The bell of a small outrunner motor carries the magnet ring round the stator and drives a propeller with 0.15 N m at up to 30,000 rpm. With heights from the motor's mounting face, it is pressed on a 5.03 mm shaft down to a 7 mm flange at 13.2, and the propeller is clamped on it at 16.2; a steel ring, 27.5 mm outside and 25.2 inside, is bonded below it with its top at 11.7, and inside that ring 14 evenly spaced magnets, 4.3 mm wide and 0.83 thick, end at 10.7. The stator, 23 mm across, rises to 11.0, and its coils rise to 12.2 within a radius of 10.7 mm and need a stream of air; a craft has four such motors, so 1,200 bells a year are needed, all running true.

Ring and shaft must share one axis, so bore, spigot and dome are turned in one chucking. Aluminium 7075-T6 is light and does not short the magnets' field. The piece is then milled and anodised grey.

A spigot enters the ring with 0.04 mm of play for adhesive. Fourteen pockets milled 1.2 mm deep in its lower end leave teeth that space the magnets, so no jig is needed for bonding. The rim is bored to 23.5 mm, flush with the magnets' inner faces, and clears the stator by 0.25 mm, as they do.

Three spokes, 4.2 mm wide, leave the top open for air. Their undersides at 13.2 mm pass 1 mm above the coils. Each carries about 150 / (3 x 12.5) = 4 N sideways at the rim, which stresses it by less than 10 MPa; 14 mm radii join the spokes at the hub.

The propeller seat is 8.6 mm across, with six shallow notches that grip the propeller. The shaft's flange bears under the hub, so tightening the propeller nut cannot draw the shaft out.

The model, in FreeCAD:

```python
"""Rotor bell."""

import math
import FreeCAD as App
import Part
from FreeCAD import Vector

BELL_D = 27.5
RING_ID = 25.2  # the ring's wall carries half a pole's flux at under 1.7 T
RING_Z = 4.3
RING_H = 7.4
SPIGOT_H, BOND = 1, 0.04  # BOND: play on a diameter for adhesive
RIM_Z = RING_Z + RING_H
RIM_TOP, RIM_ID = 12.6, 23.5  # the rim's bore is flush with the magnets
BELL_ROOF, SEAT_Z, SEAT_D = 13.2, 16.2, 8.6
SPOKE_FOOT_R, SPOKE_KNEE, SPOKE_HUB_Z = 13.45, (12.2, 14.6), 15.6
SPOKES, SPOKE_W, SPOKE_ROOT_R = 3, 4.2, 14
GRIPS, GRIP_W, GRIP_DEPTH, GRIP_R = 6, 1.5, 0.4, 3.9
POLES = 14
MAGNET_W = 4.3
MAGNET_TOP, COMB_H = RIM_Z - SPIGOT_H, 1.2  # teeth on the bell's spigot space the magnets
LEAD_IN = 0.3
PROP_D = 5
ORIGIN, AXIS = Vector(0, 0, 0), Vector(0, 0, 1)


def tan(degrees):
    return math.tan(math.radians(degrees))


def turned(x, y, degrees):
    """The point (x, y) turned about the origin."""
    c, s = math.cos(math.radians(degrees)), math.sin(math.radians(degrees))
    return Vector(x * c - y * s, x * s + y * c, 0)


def polar(shape, count):
    """Copies of a shape, evenly spaced about the axis."""
    return [shape.rotated(ORIGIN, AXIS, k * 360 / count) for k in range(count)]


def bell_spokes():
    """The star of spokes, seen from above, running out past the rim."""
    reach = BELL_D / 2 + 3
    half, step = SPOKE_W / 2, 360 / SPOKES
    root = (half + SPOKE_ROOT_R) / tan(step / 2)  # where a spoke's straight side begins
    middle = (half + SPOKE_ROOT_R) / math.sin(math.radians(step / 2)) - SPOKE_ROOT_R
    edges = []
    for k in range(SPOKES):
        a = k * step
        side = [turned(root, -half, a), turned(reach, -half, a), turned(reach, half, a), turned(root, half, a)]
        edges += [Part.LineSegment(p, q).toShape() for p, q in zip(side, side[1:])]
        edges.append(Part.Arc(side[-1], turned(middle, 0, a + step / 2), turned(root, -half, a + step)).toShape())
    return Part.Face(Part.Wire(edges))


spigot = (RING_ID - BOND) / 2

# dome and propeller seat, and rim with a spigot for the flux ring
profile = [
    (PROP_D / 2 + LEAD_IN, BELL_ROOF), (RIM_ID / 2, BELL_ROOF),
    (RIM_ID / 2, MAGNET_TOP - COMB_H), (spigot, MAGNET_TOP - COMB_H), (spigot, RIM_Z), (BELL_D / 2, RIM_Z),
    (BELL_D / 2, RIM_TOP), (SPOKE_FOOT_R, RIM_TOP), SPOKE_KNEE,
    (SEAT_D / 2, SPOKE_HUB_Z), (SEAT_D / 2, SEAT_Z), (PROP_D / 2, SEAT_Z), (PROP_D / 2, BELL_ROOF + LEAD_IN),
]
# drawn on the -x side, so that the seam falls between two spokes
points = [Vector(-r, 0, z) for r, z in profile]
bell = Part.Face(Part.makePolygon(points + points[:1])).revolve(ORIGIN, AXIS, 360)

# windows between the spokes, down to the rim
windows = Part.makeCylinder(BELL_D / 2 + 1, SEAT_Z - RIM_TOP, Vector(0, 0, RIM_TOP))
windows = windows.cut(bell_spokes().extrude(Vector(0, 0, SEAT_Z)))
bell = bell.cut(windows).removeSplitter()

# a pocket for each magnet
pocket_l, pocket_w = BELL_D - RIM_ID, MAGNET_W + BOND
pocket = Part.makeBox(pocket_l, pocket_w, COMB_H,
                      Vector(RIM_ID / 2 - pocket_l / 2, -pocket_w / 2, MAGNET_TOP - COMB_H))
bell = bell.cut(polar(pocket, POLES))

# notches that grip the propeller, open to the outside
z = SEAT_Z - GRIP_DEPTH
a, b = Vector(GRIP_R, -GRIP_W / 2, z), Vector(GRIP_R, GRIP_W / 2, z)
c, d = Vector(GRIP_R + GRIP_W, GRIP_W / 2, z), Vector(GRIP_R + GRIP_W, -GRIP_W / 2, z)
notch = Part.Face(Part.Wire([
    Part.Arc(b, Vector(GRIP_R - GRIP_W / 2, 0, z), a).toShape(),
    Part.LineSegment(a, d).toShape(),
    Part.LineSegment(d, c).toShape(),
    Part.LineSegment(c, b).toShape(),
])).extrude(Vector(0, 0, GRIP_DEPTH))
bell = bell.cut(polar(notch, GRIPS))

result = bell
Part.show(result)
```
